We need one push key a year for the "back" function of a hand-sized robot controller.

Take the top of the switch's plunger as z = 0, on the key's centre line. The plunger is 3.5 mm across and moves 0.3 mm. The housing's roof runs from z = 10.7 to 12.3 and has an opening of 11.7 × 5.7 mm with rounded corners. Another key's rim comes within 5.3 mm of our centre line on one long side.

The key goes in from inside the housing before the roof is fitted over the circuit board. It must not fall out when the robot is turned upside down, must not hold the switch down at rest, and must be easy to find with a fingertip. Expect firm presses of about 10 N, indoors.

The switch lies far below the roof, so the key is a cap on a stem. The stem is 3.5 mm across, like the plunger, and 9.2 mm long.

The cap measures 11 × 5 mm, which leaves 0.35 mm all round in the opening. It stands 1.0 mm proud at rest and still 0.7 mm when pressed.

A 1 mm thick rim, 13.3 × 7.3 mm, keeps it in. Even with the cap pushed fully to one side, the rim overlaps the roof by 0.45 mm. Its top lies 0.5 mm below the roof, so the roof never presses the switch. On the crowded side the rim reaches 3.65 mm, well short of the next key.

Under 10 N the stem carries 10 / 9.6 = 1 MPa, so strength doesn't choose the material. I print it in resin, which gives a smooth cap and crisp edges without a mould.

The model, in FreeCAD:

```python
"""Back key, in the housing's coordinates: the top of the switch's plunger, the brief's z = 0, lies at (0, 29, 27.7)."""

import FreeCAD as App
import Part
from FreeCAD import Vector

BRICK = (71.8, 112, 40)
BRICK_SPLIT = 21.1
BRICK_WALL = 1.6
BOARD_T = 1.6
KEY_AT = {"enter": (0, 17), "left": (-14, 17), "right": (14, 17), "back": (0, 29)}
KEY_SIZE = {"enter": (11, 11), "left": (9, 9), "right": (9, 9), "back": (11, 5)}
SWITCH_H = 5
KEY_PLAY = 0.5
KEY_GAP = 0.35


def key_outline(name, grow, span):
    """A rectangular pad, with corners of radius 1 along z."""
    w, long = (v + 2 * grow for v in KEY_SIZE[name])
    x, y = KEY_AT[name]
    h = span[1] - span[0]
    pad = Part.makeBox(w, long, h, Vector(x - w / 2, y - long / 2, span[0]))
    return pad.makeFillet(1, [e for e in pad.Edges if e.BoundBox.ZLength > h / 2])


name = "back"

under = BRICK[2] - BRICK_WALL - KEY_PLAY
stem_from = BRICK_SPLIT + BOARD_T + SWITCH_H

key = key_outline(name, 0, (under, BRICK[2] + 1))
flange = key_outline(name, KEY_GAP + 0.8, (under - 1, under))
stem = Part.makeCylinder(3.5 / 2, under - 1 - stem_from, Vector(*KEY_AT[name], stem_from))

result = key.multiFuse([flange, stem]).removeSplitter()
Part.show(result)
```
